- Job: ballast under the rear of a panel-lifting vehicle. About 220 kg in all, made up of equal pieces that two people can carry (40 kg at most).
- Datum: rear face of a cross tube under the floor plate, on the centreline.
- The stack hangs against the flat underside of the floor plate, which has four 17.5 mm holes for M16 bolts at 132 and 600 mm behind the datum, 140 mm to each side.
- Rear skirt: 637 mm behind the datum.
- The steered wheels' drives swing to within 201 mm of the centreline on both sides.
- The floor plate's underside is 190 mm above ground; 60 mm must stay free under the bolt heads.
- Wet, dusty floors. 720 pieces a year.

Ballast needs weight in a tight space and little strength, so it is plain S235 plate, laser-cut and painted. A cast block would need a pattern and couldn't be carried by hand.

The plate fills the room it has: 630 mm between cross tube and skirt, and 390 mm between the swinging wheel drives, which pass 6 mm away at the closest. At 19.05 mm thick it weighs 36.5 kg, under the two-person limit, and six make 219 kg. The stack is 114 mm high; with washers and bolt heads it ends 63 mm above the ground.

The four holes are 20 mm for M16 bolts, so that six plates line up without reaming. They aren't symmetric along the length, because they follow the floor plate's pattern. Corners of 25 mm radius spare hands and paint.

The part in build123d (millimetres):

```python
"""Counterweight, drawn about the middle of its underside, 319 mm behind the datum; x points to the rear.

WEIGHT_X and the x of WEIGHT_BOLTS count from the vehicle's own zero, 718 mm ahead of the datum.
"""

import math
from functools import cache
from build123d import *

T19 = 19.05
WEIGHT_X = 1037
WEIGHT_SIZE = (630, 390)
WEIGHT_BOLTS = [(x, y) for x in (850, 1318) for y in (-140, 140)]


def profile(points):
    """A face through corners (x, y), or (x, y, radius) where the corner is rounded."""
    corners, runs = [Vector(*p[:2]) for p in points], []
    for k, (p, here) in enumerate(zip(points, corners)):
        if len(p) < 3 or not p[2]:
            runs.append([here])
            continue
        back, on = (corners[k - 1] - here).normalized(), (corners[(k + 1) % len(corners)] - here).normalized()
        half = math.radians(back.get_angle(on)) / 2
        runs.append([here + back * (p[2] / math.tan(half)), here + (back + on).normalized() * (p[2] / math.sin(half) - p[2]), here + on * (p[2] / math.tan(half))])
    edges = []
    for run, after in zip(runs, runs[1:] + runs[:1]):
        if len(run) == 3:
            edges.append(Edge.make_three_point_arc(*run))
        if (after[0] - run[-1]).length > 1e-6:
            edges.append(Edge.make_line(run[-1], after[0]))
    face = Face(Wire(edges))
    return face if face.normal_at().Z > 0 else -face


def rect(x0, x1, y0, y1, r=0):
    return profile([(x0, y0, r), (x1, y0, r), (x1, y1, r), (x0, y1, r)])


def holes(d, points, plane=Plane.XY, reach=60):
    """Holes square through a plate that lies on the plane."""
    with Locations(*[plane.location * Pos(*p) for p in points]):
        Cylinder(d / 2, 2 * reach, mode=Mode.SUBTRACT)


@cache
def make_counterweight():
    with BuildPart() as p:
        a, b = WEIGHT_SIZE[0] / 2, WEIGHT_SIZE[1] / 2
        extrude(rect(-a, a, -b, b, 25), T19)
        holes(20, [(x - WEIGHT_X, y) for x, y in WEIGHT_BOLTS])
    return p.part


result = make_counterweight()
```
